Two hundred a year are needed of the gear that rolls an underwater gripper's head, carrying 0.85 N m, and 1.05 at its peak, from a pinion of 17 teeth, module 0.3, profile shift +0.4, whose axis lies 10.05 mm from the spindle's. With the spindle's rear end face as zero, the pinion's 5 mm face runs from 0.5 to 5.5 mm behind it and another gear starts at 6.0 mm; the spindle has a 14 H7 bore under a thin M17 thread, free for 4.8 mm ahead of the face, beyond which a thrust bearing sits. A 10 mm ball nut turns inside on the same axis, in a bought plain bush of 12 mm outside diameter and 10 mm length, and everything runs in grease.

Centre distance and pinion settle the teeth: 2 × 10.05/0.3 − 17 = 50, with a shift of −0.4 to match the pinion. The peak load on them is 1.05 N m / 7.5 mm = 140 N, so I hob 42CrMo4 and harden it to 50 HRC.

The toothed rim is 5.5 mm long and ends level with the pinion. A 4.5 mm hub enters the spindle, stopping 0.3 mm short of the thrust bearing. Together they make the 10 mm that the bush needs, in a 12 mm bore. About 1 mm of steel is left under the teeth.

The hub is ground to 14.04 h5 after hardening, which gives 0.014 to 0.04 mm of press. More would swell the thin wall under the thread, so retaining compound shares the torque. The first 1.3 mm is 13.99 mm, to start the hub straight and keep the tight band away from the bearing. Chamfered rear tooth ends help the pinion slide into mesh.

The part in build123d (millimetres):

```python
"""Wrist gear. z = 0 is the hub's front end and z runs to the rear, so the spindle's rear end face is at z = 4.5.
Names that end in _X are stations along the gripper, from the front face of its head's yoke."""

from math import acos, cos, degrees, pi, radians, sin, tan
from build123d import *

EDGE = 0.3
BEARING_W = 5
BEARING_X = 19.8
MAGNET_X = BEARING_X + 2 * BEARING_W
MAGNET_L = 1.5
LOCKNUT_X = MAGNET_X + MAGNET_L
LOCKNUT_L = 2.5
SPINDLE_END_X = LOCKNUT_X + LOCKNUT_L
BUSH_PRESS = 0.04
THRUST_D = 14
MODULE, BACKLASH, PRESSURE_ANGLE = 0.3, 0.03, 20
WRIST_WHEEL = (50, -0.4)
GEAR_GAP = 0.5
WRIST_FACE = 5
WRIST_PINION_X = SPINDLE_END_X + GEAR_GAP
WRIST_GEAR_END_X = WRIST_PINION_X + WRIST_FACE
GEAR_BORE, NUT_BUSH_L = 12, 10
HUB_X, HUB_FIT_D, HUB_PILOT_D, HUB_PILOT_L = WRIST_GEAR_END_X - NUT_BUSH_L, THRUST_D + BUSH_PRESS, THRUST_D - 0.01, 1.3  # ground, and pressed in with retaining compound; the pilot spares the bearing seat


def polar(radius, angle, centre=(0, 0)):
    return (centre[0] + radius * cos(radians(angle)), centre[1] + radius * sin(radians(angle)))


def corners(section):
    """The section as (radius, z), with its chamfers cut."""
    start = section[0][1]
    plain = [Vector(p[0] / 2, p[1] - start) for p in section]
    points = []
    for k, p in enumerate(section):
        if len(p) == 2:
            points.append(plain[k])
        else:
            points += [plain[k] + (plain[n % len(plain)] - plain[k]).normalized() * p[2] for n in (k - 1, k + 1)]
    return [(p.X, p.Y) for p in points]


def half(section):
    with BuildSketch(Plane.XZ) as sketch:
        Polygon(*corners(section), align=None)
    return sketch.sketch


def tip_d(wheel):
    return MODULE * (wheel[0] + 2 + 2 * wheel[1])


WRIST_GEAR = [
    (GEAR_BORE, HUB_X, 0.15), (HUB_PILOT_D, HUB_X, EDGE), (HUB_PILOT_D, HUB_X + HUB_PILOT_L), (HUB_FIT_D, HUB_X + HUB_PILOT_L + EDGE), (HUB_FIT_D, SPINDLE_END_X),
    (tip_d(WRIST_WHEEL), SPINDLE_END_X), (tip_d(WRIST_WHEEL), WRIST_GEAR_END_X, EDGE), (GEAR_BORE, WRIST_GEAR_END_X, EDGE)]


def teeth(count, shift):
    """An involute spur wheel with a tooth on +x."""
    pitch = MODULE * count / 2
    base, root, tip = pitch * cos(radians(PRESSURE_ANGLE)), pitch + (shift - 1.25) * MODULE, pitch + (shift + 1) * MODULE + 0.05
    thickness = MODULE * (pi / 2 + 2 * shift * tan(radians(PRESSURE_ANGLE))) - BACKLASH / 2
    involute = lambda r: tan(acos(min(base / r, 1))) - acos(min(base / r, 1))
    width = lambda r: degrees(thickness / (2 * pitch) + involute(pitch) - involute(r))
    foot, step = max(base, root), 360 / count
    flank = (foot, (foot + tip) / 2, tip)
    with BuildSketch() as sketch:
        with BuildLine():
            for k in range(count):
                for side in (-1, 1):
                    ThreePointArc(*[polar(r, k * step + side * width(r)) for r in flank])
                    if foot > root:
                        Line(*[polar(r, k * step + side * width(foot)) for r in (root, foot)])
                ThreePointArc(*[polar(tip, k * step + side * width(tip)) for side in (-1, 0, 1)])
                ThreePointArc(*[polar(root, k * step + a) for a in (width(foot), step / 2, step - width(foot))])
        make_face()
    return sketch.sketch


def tooth_gaps(wheel):
    with BuildSketch() as sketch:
        Circle(tip_d(wheel) / 2 + 1)
        add(teeth(*wheel), mode=Mode.SUBTRACT)
    return sketch.sketch


with BuildPart() as gear:
    revolve(half(WRIST_GEAR), Axis.Z)
    extrude(Pos(Z=SPINDLE_END_X - HUB_X) * tooth_gaps(WRIST_WHEEL), WRIST_GEAR_END_X - SPINDLE_END_X, mode=Mode.SUBTRACT)

result = gear.part
```
